A thumb actuator's lead screw is turned by its neighbour, an idler gear of module 0.3 with 20 teeth and a 20° pressure angle, whose axis lies 6 mm away. The part wanted here passes that drive on to the screw at 1:1, at up to 1,600 rpm and 58 N mm. The screw's end is 2.97 mm across, with two flats 2.2 mm apart. The pocket round it is 6.9 mm across and 2.4 mm deep. It is greased and closed, and pushes last about a second in ten. Each hand has two such actuators, which makes 2,000 pieces a year.

A 1:1 ratio at 6 mm between axes means 20 teeth of module 0.3, 6.6 mm over the tips. The tooth force is 58 / 3 = 19 N. On a 2 mm face that bends the teeth with only about 100 MPa, but presses the flanks with roughly 850 MPa. Soft steel or brass would pit, so the gear is 420 stainless, hobbed and then hardened.

The 2 mm width leaves 0.2 mm on each side in the pocket. Teeth are thinned slightly for backlash, so that small errors in the axes can't jam the train.

The bore copies the screw's end with 0.02 mm of play: 2.99 mm round, 2.22 mm across the flats. It is broached before hardening. The flats carry the torque, which saves a keyway or cross pin in a rim only 1.1 mm thick between bore and tooth root.

CAD program (FreeCAD, mm):

```python
"""Screw gear."""

import FreeCAD as App
import Part
from FreeCAD import Vector
import math

JOURNAL_D = 2.97
STUB_FLATS = 2.2
GEAR_MODULE = 0.3
GEAR_TEETH = 20
GEAR_W = 2
GEAR_BACKLASH = 0.03
GEAR_PITCH = GEAR_MODULE * GEAR_TEETH


def turned(p, degrees):
    c, s = math.cos(math.radians(degrees)), math.sin(math.radians(degrees))
    return Vector(p.x * c - p.y * s, p.x * s + p.y * c, 0)


def flatted(d, flats):
    """A circle with two flats across Y."""
    r, v = d / 2, flats / 2
    u = math.sqrt(r**2 - v**2)
    edges = [
        Part.Arc(Vector(u, -v, 0), Vector(r, 0, 0), Vector(u, v, 0)).toShape(),
        Part.LineSegment(Vector(u, v, 0), Vector(-u, v, 0)).toShape(),
        Part.Arc(Vector(-u, v, 0), Vector(-r, 0, 0), Vector(-u, -v, 0)).toShape(),
        Part.LineSegment(Vector(-u, -v, 0), Vector(u, -v, 0)).toShape(),
    ]
    return Part.Face(Part.Wire(edges))


def gear_outline():
    pitch = GEAR_PITCH / 2
    base, root, tip = pitch * math.cos(math.radians(20)), pitch - 1.25 * GEAR_MODULE, pitch + GEAR_MODULE

    def involute(r):
        return math.degrees(math.tan(math.acos(base / r)) - math.acos(base / r))

    half = 90 / GEAR_TEETH - math.degrees(GEAR_BACKLASH / GEAR_PITCH) + involute(pitch)
    edges = []
    for k in range(GEAR_TEETH):
        at = 360 * k / GEAR_TEETH
        up, down = (
            [turned(Vector(r, 0, 0), at + s * (half - involute(max(r, base)))) for r in (root, base, pitch, tip)]
            for s in (-1, 1)
        )
        edges += [
            Part.LineSegment(up[0], up[1]).toShape(),
            Part.Arc(up[1], up[2], up[3]).toShape(),
            Part.LineSegment(up[3], down[3]).toShape(),
            Part.Arc(down[3], down[2], down[1]).toShape(),
            Part.LineSegment(down[1], down[0]).toShape(),
            Part.LineSegment(down[0], turned(up[0], 360 / GEAR_TEETH)).toShape(),
        ]
    return Part.Face(Part.Wire(edges))


bore = flatted(JOURNAL_D + 0.02, STUB_FLATS + 0.02)

gear = gear_outline().extrude(Vector(0, 0, GEAR_W))
result = gear.cut(bore.extrude(Vector(0, 0, GEAR_W)))
Part.show(result)
```
